This is the outer upright plate of a box girder on a 50 t rail cart. It also carries a pendant bin and a radio receiver. Lengths are from the girder's middle, heights from the bottom flange's upper face.

- Top flange: underside at 415 mm.
- End plates: inner faces at 2,730 mm, both ends.
- Bearing seats, both ends: back face at 1,935, top face at 265, joined by an outside radius of 75 mm. The axle is at 2,100.
- Bin: two M8 bolts at 55 and 255, height 209.
- Receiver: two M8 bolts at 953 and 1,097, height 245.
- Cable tube, 48 mm outside, passes through at 1,025, height 280.

Each bearing pushes up with as much as 98 kN. We build 60 carts a year.

Between the wheels the web fills the girder's whole height of 415 mm. Beyond 1,935 mm it has to pass over the bearing seats, so it steps up to a strip 150 mm high that runs on to the end plates. The inner corner of each step has the seat's own 75 mm radius, so the plate lies close against the bend for welding and has no sharp notch.

That strip sets the thickness. Between the step and the axle it carries the bearing's 98 kN in shear: 98,000 / (12 × 150) = 54 MPa on average in 12 mm S235. The full-height part sees little over a third of that.

The outline and holes are laser-cut. The cable tube gets a 49 mm hole, which lets it slide through. The four M8 threads go straight into the plate, where 12 mm is one and a half diameters, so no nuts are needed inside the closed box. They are tapped after welding.

CAD program (CadQuery, mm):

```python
"""Bin side web. X runs along the girder from its middle and Y runs up; the bottom flange's upper face is at Y = 175, so the brief's heights are Y - 175."""

import cadquery as cq

AXLE_Y = 4200 / 2
TREAD_R = 250
FLANGE_H = 25
AXLE_Z = TREAD_R + FLANGE_H
DECK_L = 5500
DECK_H = 600
DECK_LIP = 5
THIN, PLATE, THICK = 12, 15, 20  # the frame's three plate thicknesses
DECK_Z = FLANGE_H + DECK_H
UNDER_Z = DECK_Z - PLATE
END_Y = DECK_L / 2 - DECK_LIP - PLATE
BOTTOM_Z = 155
WEB_Z0, WEB_Z1 = BOTTOM_Z + THICK, UNDER_Z - THICK
SEAT = 150
SEAT_R = 60
SEAT_BACK_Y, SEAT_TOP_Z = AXLE_Y - SEAT - PLATE, AXLE_Z + SEAT + PLATE
TUBE_D = 48
TUBE_HOLE = 49
HOLE_DROP = (TUBE_HOLE - TUBE_D) / 2  # with the frame upside down, each tube lies against the deck side of its holes
BIN_Y = 155
BIN_BOLT_Y = (-100, 100)
BIN_BOLT_Z = 384
RECEIVER_Y = 1025
RECEIVER_Z = 455
RECEIVER_EAR = 72
RECEIVER_EAR_Z = -35


def mirrored(points):
    """The whole of an outline that is symmetric about its Y axis."""
    return points + [(-x, y) for x, y in reversed(points)]


BIN_TUBE_HOLES = [(RECEIVER_Y, RECEIVER_Z - HOLE_DROP, TUBE_HOLE)]
BIN_WEB_THREADS = [(BIN_Y + y, BIN_BOLT_Z, 8) for y in BIN_BOLT_Y] + [(RECEIVER_Y + s * RECEIVER_EAR, RECEIVER_Z + RECEIVER_EAR_Z, 8) for s in (-1, 1)]
holes = BIN_TUBE_HOLES + BIN_WEB_THREADS

end = [(SEAT_BACK_Y, WEB_Z0), (SEAT_BACK_Y, SEAT_TOP_Z), (END_Y, SEAT_TOP_Z), (END_Y, WEB_Z1)]

profile = cq.Workplane("XY").polyline(mirrored(end)).close()
for x, y, d in holes:
    profile = profile.moveTo(x, y).circle(d / 2)

seat_corners = cq.selectors.BoxSelector(
    (-SEAT_BACK_Y - 1, SEAT_TOP_Z - 1, -1),
    (SEAT_BACK_Y + 1, SEAT_TOP_Z + 1, 1),
)

result = profile.extrude(THIN / 2, both=True).edges(seat_corners).fillet(SEAT_R + PLATE)
```
